We need a rear cover for the touch display on a vehicle's console, 400 a year. It closes the space between the display's bezel and the stand behind it.

Datum: the centre of the stand's four screw holes, on its flat face; x across, y down the display, z toward the rider, in mm. The bezel is 300 × 262, its corners cut off by 32 at 45° and rounded by 12, and its rear edge lies at z = 56.5. Four M4 screws on a 75 square pass from the stand through the cover into the display and carry its weight. The stand's flat is 110 wide, from y = −52 to 59.

Two plugs, 15 across, point backward at (±82, 10) and end 15 behind the datum. A 5 mm cable leaves at (75, 80) through a grommet for a 14 mm hole. Expect knocks and cleaning cloths, indoors.

It is a shallow tub of 3 mm ABS sheet. Vacuum forming needs one simple mould, which suits 400 a year, and ABS takes knocks.

The model draws 3 mm throughout, but the sheet thins as it is drawn 68 mm deep. Over a male mould the back, which is clamped and holds the grommet, keeps most of its thickness. The sides, with 50 mm of spare sheet round them, come out at about 1.6 mm. The mould's sides must therefore stand 1.4 mm further out than the model's inside, so that the outer edge still meets the bezel. Knock the first piece at its corners, where it is thinnest.

The open edge follows the bezel, 300 × 262 mm with cut corners, and stops at z = 56 to leave a 0.5 mm joint. From there the sides close in by 6° toward the back, so the part leaves the mould.

The back is not flat. Its middle lies on the stand at z = 0, and a rim round it stands 12 mm further back. The rim stiffens the thin sheet and shields most of the plugs' length. It runs outside the stand's flat, so the two do not meet.

Holes are cut after forming: four of 4.5 mm for the screws, two of 18 mm for the plugs, one of 14 mm for the grommet. The screws clamp the back between display and stand, so the sheet carries little but itself.

The model, in CadQuery:

```python
"""Display shell."""

import math
import cadquery as cq


def tan(a):
    return math.tan(math.radians(a))


CLEAR = {3: 3.4, 4: 4.5, 5: 5.5, 6: 6.6, 8: 9, 10: 11, 12: 13.5, 16: 17.5}
SHELL_WALL = 3
SHELL_EDGE = 9
DISPLAY_W = 300
DISPLAY_H = 262
DISPLAY_CORNER = 32
TUB_H = 56
TUB_DRAFT = 6
TUB_RIM = 12
TUB_RIM_W = 28
TUB_RIM_FLANK = 20
VESA = 75  # VESA 75
DISPLAY_WAYS = [(82, 10), (-82, 10)]
RIDER_STOP_WAY = (75, 80)
LEAD_GROMMET = (5, 14, 16)


def display_plan(gap):
    """The display's outline with its corners cut off, inset by a gap."""
    x = DISPLAY_W / 2 - gap
    y = DISPLAY_H / 2 - gap
    c = DISPLAY_CORNER - gap * (1 - tan(22.5))
    return [(x - c, -y), (x, c - y), (x, y - c), (x - c, y),
            (c - x, y), (-x, y - c), (-x, c - y), (c - x, -y)]


def display_body(wall):
    """The display shell's outside (wall 0) or inside, run on past its edge; its back lies sunk in a rim."""
    floor = TUB_RIM_W + TUB_RIM * tan(TUB_RIM_FLANK) - wall * tan(45 - TUB_RIM_FLANK / 2)
    body = (
        cq.Workplane(cq.Plane((0, 0, TUB_H + 10), (1, 0, 0), (0, 0, -1)))
        .polyline(display_plan(wall - 10 * tan(TUB_DRAFT)))
        .close()
        .extrude(TUB_H + TUB_RIM + 10 - wall, taper=TUB_DRAFT)
    )
    body = body.edges().filter(lambda e: e.Center().z < TUB_H).fillet(SHELL_EDGE + 3 - wall)

    corners = display_plan(floor - 20 * tan(TUB_RIM_FLANK))
    recess = cq.Sketch().polygon([*corners, corners[0]]).vertices().fillet(22 + wall)
    body = body.cut(
        cq.Workplane("XY", origin=(0, 0, wall - 20))
        .placeSketch(recess)
        .extrude(20, taper=TUB_RIM_FLANK)
    )
    mouth = body.faces("<Z").val().innerWires()[0]
    body = body.newObject(mouth.Edges()).fillet(6 - wall)
    return body.edges().filter(lambda e: abs(e.Center().z - wall) < 0.01).fillet(4 + wall)


part = display_body(0).cut(display_body(SHELL_WALL))
part = part.cut(
    cq.Workplane("XY", origin=(0, 0, TUB_H)).rect(DISPLAY_W + 40, DISPLAY_H + 40).extrude(20)
)
part = (
    part
    .cut(cq.Workplane("XY").rarray(VESA, VESA, 2, 2).circle(CLEAR[4] / 2).extrude(SHELL_WALL))
    .cut(cq.Workplane("XY").pushPoints(DISPLAY_WAYS).circle(18 / 2).extrude(SHELL_WALL))
    .cut(cq.Workplane("XY").pushPoints([RIDER_STOP_WAY]).circle(LEAD_GROMMET[1] / 2).extrude(SHELL_WALL))
)

result = part
```
